Four posts guide a vehicle's two pallet decks through a 30 mm lift; rollers carry the weight, and a post sees only about 360 N sideways when the vehicle brakes hard. With the deck down, its 8 mm plate has its underside at height 148 mm and is held by four countersunk M5 x 16 screws on a 29 mm circle, two 20 mm bushes sit in a fixed block from 72 to 138 mm, and at 26 mm an M10 x 20 screw holds a 30 mm washer, on which a return spring of 22.8 mm inside diameter stands.

The post is turned from C45, with a flat head for the deck and a long shank that is ground for the bushes. It is 122 mm long, from the deck's underside to the washer.

The head is 38 mm across, which leaves 2 mm outside the M5 threads. It is 8 mm thick: the screws end flush with its lower side, and the lowered head stays 2 mm above the block.

The shank measures 19.96 mm, so it slides freely in the bushes and passes inside the spring. With the deck up, the pallet pushes about 50 mm above the block. That gives 360 N × 50 mm = 18 N m, or 23 MPa, so stiffness and fit matter here, not strength.

An M10 thread 22 mm deep in the lower end takes the screw. The washer it holds also stops the post from leaving its block.

CAD program (OpenSCAD, mm):

```openscad
// Deck post.

$fn = 96;

EDGE = 0.5;  // lead-in chamfer of turned pieces
SIDE_TOP = 148;
END_THREAD = 22;
GUIDE_D = 20;
ROD_D = GUIDE_D - 0.04;  // e6
POST_FOOT = 26;
POST_HEAD = [38, 8];  // diameter, height
POST_PCD = 29;

eps = 0.01;

module bolt_circle(pcd, count = 4, start = 45) {
    for (k = [0 : count - 1])
        rotate([0, 0, start + k * 360 / count])
            translate([pcd / 2, 0, 0])
                children();
}

// Half section of the turned piece, outer corners chamfered.
module post_section(length) {
    head_r = POST_HEAD[0] / 2;
    head_h = POST_HEAD[1];
    rod_r = ROD_D / 2;
    polygon([
        [0, 0],
        [head_r - EDGE, 0],
        [head_r, EDGE],
        [head_r, head_h - EDGE],
        [head_r - EDGE, head_h],
        [rod_r, head_h],
        [rod_r, length - EDGE],
        [rod_r - EDGE, length],
        [0, length]
    ]);
}

// z runs down from the deck.
module deck_post() {
    length = SIDE_TOP - POST_FOOT;
    difference() {
        rotate_extrude()
            post_section(length);
        bolt_circle(POST_PCD)
            translate([0, 0, -eps])
                cylinder(h = POST_HEAD[1] + 2 * eps, r = 5 / 2);
        translate([0, 0, length - END_THREAD])
            cylinder(h = END_THREAD + eps, r = 10 / 2);
    }
}

deck_post();
```
